An operator steers a walking machine by a tiller whose lower end hinges on a level M12 bolt between two lugs 50 mm apart, with a 2 mm friction washer at each lug. This piece is the tiller's hinge end: a steel tube of 27 mm diameter starts 15 mm from the bolt's axis and runs square to it, and the grip is 400 mm above and 390 mm behind the hinge, where the hand pushes sideways with up to 200 N. The tiller folds through 45°, and a flat block lies 23 mm below the bolt's axis. Outdoor use; 150 a year.

The hinge end fills the space between the washers: 50 less twice 2 leaves 46 mm. It is sawn to that length from 30 mm square S235 bar and drilled along its length for the bolt.

The square section gives the tube a flat seat, 15 mm from the axis, with 1.5 mm in front of it and behind it, and 9.5 mm towards each washer, for the weld. Its corners reach 21.2 mm from the axis, so they pass the block below with 1.8 mm to spare as the tiller folds. A 35 mm bar would strike it.

The hole is 12.2 mm, a free turning fit for the M12 bolt. A sideways push of 200 N at the grip, 559 mm from the hinge, makes 112 N·m. Spread over the full 46 mm, that is a pair of forces of about 3.6 kN, harmless for bolt and bar. The flat ends give the friction washers their whole face.

CAD program (build123d, mm):

```python
"""Tiller eye. The bolt's axis, level in use, is z here, with the origin halfway along the eye; the tube's seat is the side at y = 15."""

from build123d import *

EYE_W = 30
EYE_L = 46
EYE_BOLT = 12


def outline(corners):
    """A polygon; a corner with a third number is rounded with that radius."""
    with BuildSketch() as sketch:
        Polygon(*[c[:2] for c in corners], align=None)
        for c in corners:
            if len(c) > 2:
                fillet(sketch.vertices().sort_by_distance((c[0], c[1], 0))[0], c[2])
    return sketch.sketch


def oblong(x0, x1, y0, y1, r=0):
    return outline([(x, y, r) if r else (x, y) for x, y in ((x0, y0), (x1, y0), (x1, y1), (x0, y1))])


def holes(d, *centres, plane=Plane.XY):
    """Holes right through, square to a plane."""
    with Locations(plane):
        with Locations(*centres):
            Cylinder(d / 2, 3000, mode=Mode.SUBTRACT)


def prism(sketch, start, end, plane=Plane.XY, mode=Mode.ADD):
    """Extrudes a sketch between two levels above a plane."""
    return extrude(plane.offset(start) * sketch, end - start, dir=plane.z_dir, mode=mode)


with BuildPart() as part:
    prism(oblong(-EYE_W / 2, EYE_W / 2, -EYE_W / 2, EYE_W / 2), -EYE_L / 2, EYE_L / 2)
    holes(EYE_BOLT + 0.2, (0, 0))

result = part.part
```
